This part is the fixed frame and the rigid internal gear of a small strain wave gear unit. Heights run from the motor face, positive toward the output.
- Flexible cup: 100 teeth, 35.8 mm over the tips when round, full teeth from -0.9 to 4.3 mm. It enters from the output side. An oval then pushes it out and in by 0.35 mm, and it must fall back two teeth per turn.
- Motor adapter: 38 mm H7 recess, six M4 screws on a 65 mm circle, and an O-ring of 2 mm cord against the motor face.
- Robot arm: 56 mm H7 bore, its face at 7 mm, six M4 screws halfway between the adapter's.
- Bearing ring: face at 17.5 mm, 40 mm recess 3 mm deep, twelve M3 screws on a 49 mm circle reaching 8 mm in. They sit at 22.5 degree steps, every fourth place empty.
- Torque 35 N m at peak; greased for life.
- 3,000 a year, with no machine for hobbing or shaping.

Falling back two teeth on 100 calls for 102 teeth here. Making gear and frame in one piece avoids a joint that would have to carry 35 N m and stay concentric. It is a 42CrMo4 forging, tempered to 30 HRC, then turned and drilled.

A broach cuts the teeth straight through, so the throat behind them is 37 mm against roots at 36.8 mm. The tips stand at 35.85 mm, which lets the round cup in with 0.025 mm per side, and a 0.5 mm chamfer leads it. Between gear and throat the bore opens to 43 mm as a grease chamber.

The 38 mm spigot is 2 mm high and leaves 0.6 mm of wall outside the roots, where the adapter's recess surrounds it. The output pilot is 39.995 mm and 2.8 mm long, so the faces meet before it bottoms, and it is ground true to the teeth. The M3 holes are blind with 9 mm of full thread. Plain 4.5 mm holes for the arm alternate with M4 threads for the adapter.

CAD program (CadQuery, mm):

```python
"""Housing. Flange, body and circular spline in one piece. Origin: the motor face."""

import math
import cadquery as cq

EDGE = 0.4  # chamfer on edges that a hand meets
SEAM_EDGE = 0.3  # chamfer at the seams and on pilots
FINE_EDGE = 0.2
CORNER_R = 0.2  # inside corners
PILOT_PLAY = 0.005  # comes off the output pilot; it and the bearing ring's recess are both ground to 0.003
PITCH = {2: 0.4, 3: 0.5, 4: 0.7}  # metric coarse threads
TAP_LEAD, TAP_ROOM = 2.5, 2  # pitches by which the tap goes past the full thread, and the drill past the tap
DRILL_POINT = 140
CUP_TEETH = 100
RIGID_TEETH = CUP_TEETH + 2
RIGID_TIP_D, RIGID_ROOT_D = 35.85, 36.8  # the round cup goes in clear; bent, its teeth engage 0.32 deep on the long axis
RIGID_LEAD = 0.5  # chamfer on the ends of the rigid teeth, where the cup comes in
RIGID_FLANK = dict(root_d=RIGID_ROOT_D, root_r=0.12, arc_d=36.32, gap=0.5, angle=7.5, arc_r=0.35, sweep=60)
FLANGE_D, FLANGE_T = 73, 7
SPIGOT_D, SPIGOT_H = 38, 2  # centres the motor adapter, h7
BAND_D, BAND_AT = 56, 11.2  # centres the unit in the robot, h7
BODY_D = 55
BAND_RAMP = (BAND_D - BODY_D) / 2
SEAM_AT = 17.5
PILOT_D, PILOT_H = 40, 2.8  # centres the output bearing
THROAT_D = 37
CHAMBER_D, CHAMBER_AT, THROAT_AT = 43, 13, 15.5  # grease room behind the teeth
MOUNT_PCD, MOUNT_N, MOUNT_HOLE, MOUNT_M = 65, 6, 4.5, 4  # plain and tapped holes in turn
MOUNT_TAP_START = 180 / MOUNT_N
ADAPTER_GROOVE_ID, ADAPTER_GROOVE_OD, ADAPTER_GROOVE_DEPTH = 47.6, 53, 1.5  # for the adapter's O-ring of 2 mm cord
SCREW_PCD, SCREW_PLACES = 49, 16
BODY_ANGLES = [k * 360 / SCREW_PLACES for k in range(SCREW_PLACES) if k % 4]
BODY_M = 3
BODY_THREAD = 9  # full thread; the screw enters 8


def polar(radius, angle):
    return radius * math.cos(math.radians(angle)), radius * math.sin(math.radians(angle))


def on_circle(diameter, angles):
    return [polar(diameter / 2, angle) for angle in angles]


def corner(d, z, c=0, r=0):
    """A corner of a turned outline, at diameter d and height z, with a chamfer c or a radius r."""
    return d, z, c, r


def half_section(*corners):
    """The sketch that a turned piece is revolved from."""
    points = [(d / 2, z) for d, z, _, _ in corners]
    section = cq.Sketch().polygon(points + points[:1])
    for d, z, c, r in corners:
        vertex = cq.selectors.NearestToPointSelector((d / 2, z, 0))
        if c:
            section = section.reset().vertices(vertex).chamfer(c)
        if r:
            section = section.reset().vertices(vertex).fillet(r)
    return cq.Workplane("XZ").placeSketch(section.reset())


def tap_depths(m, thread):
    """How deep tap and drill go for that length of full thread."""
    return thread + TAP_LEAD * PITCH[m], thread + (TAP_LEAD + TAP_ROOM) * PITCH[m]


def blind(m, thread):
    """The room of a tapped hole that runs down from z = 0: chamfer, thread, the tap drill's end, and its point."""
    tapped, drilled = tap_depths(m, thread)
    core = m - PITCH[m]
    point = core / 2 / math.tan(math.radians(DRILL_POINT / 2))
    return half_section(corner(0, 0), corner(m + 2 * FINE_EDGE, 0), corner(m, -FINE_EDGE), corner(m, -tapped),
                        corner(core, -tapped), corner(core, -drilled), corner(0, -drilled - point)).revolve()


def chamfered(d, length):
    """The room of a through hole from z = 0 up to length, chamfered at both mouths."""
    mouth = d + 2 * FINE_EDGE
    return half_section(corner(0, 0), corner(mouth, 0), corner(d, FINE_EDGE), corner(d, length - FINE_EDGE),
                        corner(mouth, length), corner(0, length)).revolve()


def tooth_gap(root_d, root_r, arc_d, gap, angle, arc_r, sweep):
    """One gap on +x, from its root to past the tips."""
    root_x, arc_x = root_d / 2, arc_d / 2
    root_y = gap / 2 - (root_x - arc_x) * math.tan(math.radians(angle))

    def on_arc(turn):
        x0, y0 = polar(arc_r, 270 - angle)
        x, y = polar(arc_r, 270 - angle - turn)
        return arc_x + x - x0, gap / 2 + y - y0

    (mid_x, mid_y), (end_x, end_y) = on_arc(sweep / 2), on_arc(sweep)
    return (
        cq.Workplane("XY", origin=(0, 0, -SPIGOT_H))
        .moveTo(root_x, -root_y)
        .lineTo(root_x, root_y)
        .lineTo(arc_x, gap / 2)
        .threePointArc((mid_x, mid_y), (end_x, end_y))
        .lineTo(end_x, -end_y)
        .threePointArc((mid_x, -mid_y), (arc_x, -gap / 2))
        .close()
        .extrude(SPIGOT_H + FLANGE_T)
        .edges("|Z and >X")
        .fillet(root_r)
    )


def placed(piece, places):
    """Copies of the piece at all places of a workplane."""
    return places.eachpoint(lambda place: piece.val().moved(place), useLocalCoordinates=True)


plain_hole, tapped_hole = chamfered(MOUNT_HOLE, FLANGE_T), chamfered(MOUNT_M, FLANGE_T)
body_hole, gap = blind(BODY_M, BODY_THREAD), tooth_gap(**RIGID_FLANK)
housing = half_section(
    corner(RIGID_TIP_D, -SPIGOT_H, c=SEAM_EDGE),
    corner(SPIGOT_D, -SPIGOT_H, c=FINE_EDGE),
    corner(SPIGOT_D, 0, r=CORNER_R),
    corner(FLANGE_D, 0, c=EDGE),
    corner(FLANGE_D, FLANGE_T, c=EDGE),
    corner(BAND_D, FLANGE_T, r=CORNER_R),
    corner(BAND_D, BAND_AT),
    corner(BODY_D, BAND_AT + BAND_RAMP),
    corner(BODY_D, SEAM_AT, c=SEAM_EDGE),
    corner(PILOT_D - PILOT_PLAY, SEAM_AT, r=CORNER_R),
    corner(PILOT_D - PILOT_PLAY, SEAM_AT + PILOT_H, c=SEAM_EDGE),
    corner(THROAT_D, SEAM_AT + PILOT_H, c=SEAM_EDGE),
    corner(THROAT_D, THROAT_AT),
    corner(CHAMBER_D, CHAMBER_AT),
    corner(CHAMBER_D, FLANGE_T),
    corner(RIGID_TIP_D, FLANGE_T, c=RIGID_LEAD),
).revolve()
# a broach cuts the teeth that a gear shaper would
housing = housing.cut(placed(gap, cq.Workplane("XY").polarArray(0, 0, 360, RIGID_TEETH)))
housing = housing.cut(
    cq.Workplane("XY")
    .circle(ADAPTER_GROOVE_OD / 2)
    .circle(ADAPTER_GROOVE_ID / 2)
    .extrude(ADAPTER_GROOVE_DEPTH)
)
housing = housing.cut(placed(plain_hole, cq.Workplane("XY").polarArray(MOUNT_PCD / 2, 0, 360, MOUNT_N)))
housing = housing.cut(placed(tapped_hole, cq.Workplane("XY").polarArray(MOUNT_PCD / 2, MOUNT_TAP_START, 360, MOUNT_N)))
housing = housing.cut(
    placed(body_hole, cq.Workplane("XY", origin=(0, 0, SEAM_AT)).pushPoints(on_circle(SCREW_PCD, BODY_ANGLES)))
)

result = housing
```
